The shaft of an upright compressor capsule needs a bearing carrier at its foot, in the oil sump under the motor. Heights are from the rim of the capsule's bottom cap, which closes against the part from below.

- Bearing: a bought bush, 25 × 28 × 20 mm, from 0 to 20 mm. The 25 mm shaft continues upward.
- Load: about 0.74 kN sideways (estimate), at 3,500 rpm.
- Shell: 180 mm bore above 3 mm, 182 mm below. It widens by 0.04 mm under pressure.
- Bush and shell bore must be coaxial within a 0.025 mm zone; the motor's air gap is 0.5 mm.
- A 12.7 mm pipe enters from −x at 13 mm and turns down 35 mm from the axis.
- Oil must drain past freely.
- The winding starts at 25 mm, outside a 101 mm circle. Inside it, rotating parts start at 40 mm.
- 1,200 a year.

Oil and the pipe must get past, so the hub stands on three arms, at 0°, 120° and 240°. The −x side stays open for the pipe.

The shape suits sand-cast grey iron, with 2° of draft on the arms. The casting is aged. Underside, arm tips and bore are then turned in one chucking, and tips and bore are ground, which keeps the bush true to the shell.

The arms are 18 mm thick and at least 22.6 mm wide. If one arm took the whole load crosswise, it would see 740 × 64/(18 × 22.6²/6) = 31 MPa, which iron bears easily.

The tips measure 180.1 mm, so 0.06 mm of the press fit remains when the shell widens. A 3 mm lip of 181.8 mm lies between the shell's step and the cap, so the spider can't creep either way.

The 40 mm hub leaves 6 mm round the bush. Above 20 mm its bore narrows to 26 mm, a shoulder that stops the bush and clears the shaft.

CAD program (CadQuery, mm):

```python
"""Foot bearing spider. Pressed into the shell's bore up to its lips, and shut in by the bottom cap. Origin on its underside."""

import cadquery as cq

LEAD = 0.5  # chamfer of arm tips and hub
SHELL_BORE, SHELL_MOUTH = 180, 182
CAP_SPIGOT = SHELL_MOUTH - 0.2
LIP, T, ARMS, ARM, WEB, HUB, HIGH, WAY, CORNER, DRAFT = 3, 18, 3, 24, 52, 40, 33, 26, 6, 2
FOOT_BUSH_D, FOOT_BUSH_LONG = 28, 20
SHRINK = 0.1  # interference of the arm tips in the shell, which grows by 0.04 under pressure
CASTING_STOCK = 2.5


def spider_casting(stock):
    """The web and its arms, whose flanks and top stay as cast; stock lies under them and on their tips."""
    reach = CAP_SPIGOT / 2 + stock
    plan = (
        cq.Sketch()
        .circle(WEB / 2)
        .parray(reach / 2, 0, 360, ARMS)
        .rect(reach, ARM)
        .reset()
        .clean()
        .vertices(cq.selectors.BoxSelector((-30, -30, -1), (30, 30, 1)))
        .fillet(CORNER)
        .reset()
    )
    return cq.Workplane("XY", origin=(0, 0, -stock)).placeSketch(plan).extrude(T + stock, taper=DRAFT)


seat = (SHELL_BORE + SHRINK) / 2
turned = (
    cq.Workplane("XZ")
    .polyline([
        (0, 0),
        (CAP_SPIGOT / 2, 0),
        (CAP_SPIGOT / 2, LIP),
        (seat, LIP),
        (seat, T - LEAD),
        (seat - LEAD, T),
        (0, T),
    ])
    .close()
    .revolve(360, (0, 0, 0), (0, 1, 0))
)
hub = cq.Workplane("XY").circle(HUB / 2).extrude(HIGH).faces(">Z").edges().chamfer(LEAD)

result = (
    spider_casting(CASTING_STOCK)
    .intersect(turned)
    .union(hub)
    .faces("<Z")
    .workplane(origin=(0, 0, 0))
    .cboreHole(WAY, FOOT_BUSH_D, FOOT_BUSH_LONG)
    .edges(cq.selectors.BoxSelector((-15, -15, -1), (15, 15, 1), boundingbox=True))
    .chamfer(1)
)
```
